A rod's end piece, 53 mm wide with a Ø50 H7 bore, pulls on a hardened pin of Ø39.96 with up to 42 kN while the pin turns slowly to and fro in it through about 200°. The bearing between them is wanted, 400 a year. Grease arrives through the pin at mid-width, oil and scale are about, and the gap to the lugs on either side must stay free.

Slow swinging under a high load suits a greased plain bearing better than rollers, which would mark their races at the ends of the swing. The bush is phosphor bronze, which runs well on a hardened pin.

It uses the full 53 mm of width, of which a grease groove takes 4 mm, so the pressure is 42,000 / (40 × 49) = 21 MPa. It has no flange, because the side gaps must stay open.

The outside is turned to 50.08 mm, and this press fit alone holds it. Pressing closes the bore by about 0.06 mm, so the bore is turned to 40.06 mm and ends near 40.00, with 0.04 mm of play on the pin and no reaming afterwards. Outside and bore are turned in one chucking, which keeps the 5 mm wall even. Both ends are chamfered 0.5 mm to start the press.

In a plain bore nothing would spread the grease from mid-width over the 26 mm to either end, which would run dry. So the bore has a ring groove at mid-width, 4 mm wide and 1.5 mm deep, and a lengthwise groove, 4 mm wide and 1 mm deep, that crosses it and stops 6 mm short of both ends. The ring groove is the deeper one, so that the tool that planes the other runs out in it. The lengthwise groove goes on the rod's side, which the pull leaves unloaded, and the bush is pressed in that way round.

CAD program (FreeCAD, mm):

```python
"""Eye bush."""

import FreeCAD as App
import Part
from FreeCAD import Vector

BUSH_TIGHT = 0.08
BUSH_CLOSES = 0.06
EDGE = 0.5

PIN_D = 40
BUSH_D = 50
EYE_W = 53
GREASE_W, GREASE_LAND = 4, 6  # width of both grease grooves, and what the lengthwise one leaves at each end
RING_DEEP, LENGTHWISE_DEEP = 1.5, 1  # the tool that planes the lengthwise groove runs out in the ring groove


def turned(outside, inside, length, edge):
    """A round piece along z, chamfered at both ends outside and inside."""
    r, bore, end = outside / 2, inside / 2, length / 2
    points = [
        (r - edge, -end), (r, -end + edge), (r, end - edge), (r - edge, end),
        (bore + edge, end), (bore, end - edge), (bore, -end + edge), (bore + edge, -end),
    ]
    corners = [Vector(x, 0, z) for x, z in points]
    section = Part.Face(Part.makePolygon(corners + corners[:1]))
    return section.revolve(Vector(0, 0, 0), Vector(0, 0, 1), 360)


def make_eye_bush():
    """The rod lies toward -x, and so does the lengthwise groove."""
    side, floor = GREASE_W / 2, (PIN_D + BUSH_CLOSES) / 2 + LENGTHWISE_DEEP
    bush = turned(BUSH_D + BUSH_TIGHT, PIN_D + BUSH_CLOSES, EYE_W, EDGE)
    ring = Part.makeCylinder((PIN_D + BUSH_CLOSES) / 2 + RING_DEEP, GREASE_W, Vector(0, 0, -side))
    half = EYE_W / 2 - GREASE_LAND
    lengthwise = Part.makeBox(floor, GREASE_W, 2 * half, Vector(-floor, -side, -half))
    return bush.cut(ring).cut(lengthwise).removeSplitter()


result = make_eye_bush()
Part.show(result)
```
